- Carries a driverless truck's controls behind its rear cover and takes away the motor drives' heat. 200 a year.
- Datum: y from the centreline, z from the floor.
- The frame offers M6 threads at z = 710 (y = -190, 100, 385) and z = 1,270 (y = -385, 0, 385).
- Thirteen units, base width × height: 158×120, 208×130, 128×130, 138×130, 98×80, 118×90, 88×50, 98×90, 148×110, 118×70, 92×80, 228×110, 158×70. Each has four M5 screws, 14 mm less than the base apart in width and 20 mm less in height.
- The 92×80 unit is the isolator, centred at y = 0, z = 1,170.
- A circuit board takes four M3 screws, 100 × 60 mm apart.
- Battery and sensor cables come through from behind.
- Stay within y = ±405 and z = 1,295. Pump cables need the space below z = 735 where y is under -215.

Heat and threads settle the material together. Aluminium 5052 spreads the drives' heat over the whole sheet, and at 6.35 mm it gives the M5 screws more than a diameter of thread. Units can then be changed from the front without nuts. The panel stays bare, since paint under the drives would hinder the heat.

It is 800 mm wide and runs from z = 698 to 1,285, which holds all thirteen units and the board with room for wiring. On the near side the lower edge steps up to z = 745, above the pump's cables.

The isolator's place is fixed, so the other units are arranged round it. Two 40 mm holes, at y = -80 and y = 330, take grommets for the cables from behind.

Six clearance holes meet the frame. Laser cutting places the 52 unit holes and four board holes in one setting, and they are then tapped.

The part in CadQuery (millimetres):

```python
"""Electrical panel."""

import cadquery as cq

T_FORK = 6.35
CLEAR = {3: 3.4, 5: 5.5, 6: 6.6, 8: 9, 10: 11, 12: 13.5, 16: 17}  # clearance holes
SIDES = (-1, 1)  # near, far
TRAY_Z = 735
TRAY_NEAR = -215
PANEL_HALF, PANEL_Z, RAIL_Z = 400, (698, 745, 1285), 1270
PANEL_SCREWS = [(y, TRAY_Z - 25) for y in (-190, 100, 385)] + [(y, RAIL_Z) for y in (-385, 0, 385)]
PANEL_GROMMETS = [(-80, 1165), (330, 1215)]
BOARD_AT = (270, 1060)
BOARD_HOLES = (100, 60)
UNITS = {
    "Pump controller": ((-300, 850), (130, 120)),
    "Traction inverter": ((-70, 850), (180, 130)),
    "Steering drive": ((130, 850), (100, 130)),
    "Converter": ((300, 850), (110, 130)),
    "Contactor": ((-190, 1030), (70, 80)),
    "Fuse box": ((-320, 1040), (90, 90)),
    "Charging relay": ((-190, 952), (60, 50)),
    "Return bar": ((-60, 1030), (70, 90)),
    "Safety controller": ((90, 1040), (120, 110)),
    "Safety relay": ((290, 968), (90, 70)),
    "Isolator": ((0, 1170), (64, 80)),
    "Computer": ((-260, 1190), (200, 110)),
    "Network switch": ((140, 1190), (130, 70)),
}
UNIT_EAR = 14


def grid(along, across, middle=(0, 0)):
    return [(middle[0] + a * along / 2, middle[1] + s * across / 2) for a in SIDES for s in SIDES]


def unit_screws(name):
    """(y, z) of the four screws of a unit on the panel."""
    middle, (wide, high) = UNITS[name]
    return grid(wide + UNIT_EAR, high - 20, middle)


bottom, step, top = PANEL_Z
panel = (  # also the drives' heat sink
    cq.Workplane("YZ")
    .polyline([(-PANEL_HALF, step), (TRAY_NEAR, step), (TRAY_NEAR, bottom), (PANEL_HALF, bottom), (PANEL_HALF, top), (-PANEL_HALF, top)])
    .close()
    .extrude(-T_FORK)
    .edges("|X")
    .fillet(8)
    .pushPoints(PANEL_SCREWS)
    .hole(CLEAR[6])
    .pushPoints([p for name in UNITS for p in unit_screws(name)])
    .hole(5)
    .pushPoints(grid(*BOARD_HOLES, BOARD_AT))
    .hole(3)
    .pushPoints(PANEL_GROMMETS)
    .hole(40)
)

result = panel
```
